- A foot that fastens a round sheet-metal drum to the deck of a laboratory machine. Four share the work.
- Datum: the axis of its screw, on the deck's surface.
- The drum's wall is 2 mm aluminium, 200 mm in outside radius; its axis lies 213 mm from the screw. The foot is welded to it.
- The screw is an M5 with a countersunk head, 16 mm long, driven from above into a nut pressed into the 3 mm deck from below. Nothing may stand above the foot's top.
- Worst load: someone lifts the 20 kg machine by the drum and two feet carry it all, 98 N each, upward.
- The foot is in sight and gets wiped, so no sharp outer corners.
- 80 a year.

The lug is a flat piece of 5052, the alloy that welds to the drum without trouble, laser-cut from 8 mm plate and then drilled and countersunk.

Its inner edge is cut to the drum's own 200 mm radius, so the weld gap is even along the whole edge. The plan narrows from about 33 mm at the wall to 24 mm at the tip, 12 mm beyond the screw, with 8 mm corner radii.

Lifting bends it at the weld: 98 N x 13 mm = 1.3 N m on a section of 33 x 8 mm gives under 4 MPa. Strength would allow thinner plate. With 8 mm, the countersink takes 2.9 mm and leaves 5 mm of plain hole beneath the screw's head.

The model, in CadQuery:

```python
"""Ring lug."""

import cadquery as cq

CLEAR = {2: 2.4, 2.5: 2.9, 3: 3.4, 4: 4.5, 5: 5.5}  # clearance holes
SUNK = 2.24  # ISO 10642 head, in thread diameters
DRUM_R = 200
LUG_W, LUG_TIP, LUG_OUT, LUG_T, LUG_CIRCLE = 34, 24, 225, 8, 213

drum = cq.Workplane("XY", origin=(-LUG_CIRCLE, 0, 0)).circle(DRUM_R).extrude(LUG_T)

lug = (
    cq.Workplane("XY")
    .polyline([
        (DRUM_R - LUG_CIRCLE - 2, -LUG_W / 2),
        (LUG_OUT - LUG_CIRCLE, -LUG_TIP / 2),
        (LUG_OUT - LUG_CIRCLE, LUG_TIP / 2),
        (DRUM_R - LUG_CIRCLE - 2, LUG_W / 2),
    ])
    .close()
    .extrude(LUG_T)
    .edges("|Z and >X")
    .fillet(8)
    .cut(drum)
    .faces(">Z")
    .workplane(origin=(0, 0, LUG_T))
    .cskHole(CLEAR[5], SUNK * 5, 90)
)

result = lug
```
